The right wall of a soldering cell's guard has one clear pane above another. This member separates them. It spans 830 mm between the facing sides of two 40 mm posts. A 30 x 30 mm upright stands on it beside the front post, with its foot 1,182 mm above the floor.

Both panes are held by blocks with M6 screws, one on top and one underneath, near mid-span; their places are settled when the panes are cut. People lean on this wall at hip to chest height. Allow 200 N pushing inward at the middle, with at most 0.75 mm of give, so that the panes don't rattle. The lower pane may start anywhere down to 1,100 mm. 40 a year.

The push comes from the side, so sideways stiffness decides the section. A single 30 x 30 mm slotted profile would bend 200 x 830³ / (48 x 70,000 x 36,000) = 0.95 mm, which is too much.

A 30 x 60 mm profile, set upright, has about 6.2 cm⁴ in that direction and bends 0.55 mm. It is no thicker than the upright that stands on it, and reaches from 1,182 down to 1,122 mm, inside the room given for the panes.

Its slots along the top and bottom take the blocks' screws wherever the panes need them, and brackets hold it to the posts. So the bar is only sawn to 830 mm and anodised.

The part in OpenSCAD (millimetres):

```openscad
// Window sill, drawn standing on one end: z runs along its length, and y is upright once it is fitted.

$fn = 96;

SLOT = 8.2;
LIP = 2.2;
CORE_HOLE = 6.8;
CELL = 30;
EDGE_BREAK = 1.2;
SLOT_ROOM = [16.5, 5.5, 9.0, 9.25];  // width, straight depth, floor width, depth
CAGE_BAR = 40;
LIGHT_BAR = 30;
DEPTH = 1800;
CAGE_Y = (DEPTH - CAGE_BAR) / 2;
CAGE_IN_Y = CAGE_Y - CAGE_BAR / 2;
RIGHT_POST_Y = -10;

across = LIGHT_BAR;
length = CAGE_IN_Y + RIGHT_POST_Y - CAGE_BAR / 2;
deep = 2 * LIGHT_BAR;
centres = [-CELL / 2, CELL / 2];  // of the two cells, along y
eps = 0.01;

// One slot, with its mouth on the x axis and its floor towards +y.
module slot() {
    room = SLOT_ROOM[0];
    straight = SLOT_ROOM[1];
    floor_width = SLOT_ROOM[2];
    depth = SLOT_ROOM[3];
    half_slot = [
        [SLOT / 2, -eps], [SLOT / 2, LIP], [room / 2, LIP],
        [room / 2, straight], [floor_width / 2, depth]
    ];
    polygon(concat(
        half_slot,
        [for (k = [len(half_slot) - 1 : -1 : 0]) [-half_slot[k][0], half_slot[k][1]]]
    ));
}

// Rectangle with its corners broken at 45 degrees.
module chamfered_rect(x, y, c) {
    hull() {
        square([x - 2 * c, y], center = true);
        square([x, y - 2 * c], center = true);
    }
}

// Void between the two cells.
module waist() {
    square([2 * 12.8, 2 * 4.8], center = true);
    chamfered_rect(2 * 8.6, 2 * 8.6, 8.6 - 4.8);
}

module profile() {
    difference() {
        chamfered_rect(across, deep, EDGE_BREAK);

        for (side = [0, 180]) rotate(side) {
            translate([0, -deep / 2]) slot();
            for (c = centres)
                rotate(90) translate([c, -across / 2]) slot();
        }

        waist();

        for (y = centres)
            translate([0, y]) circle(d = CORE_HOLE);
    }
}

linear_extrude(height = length) profile();
```
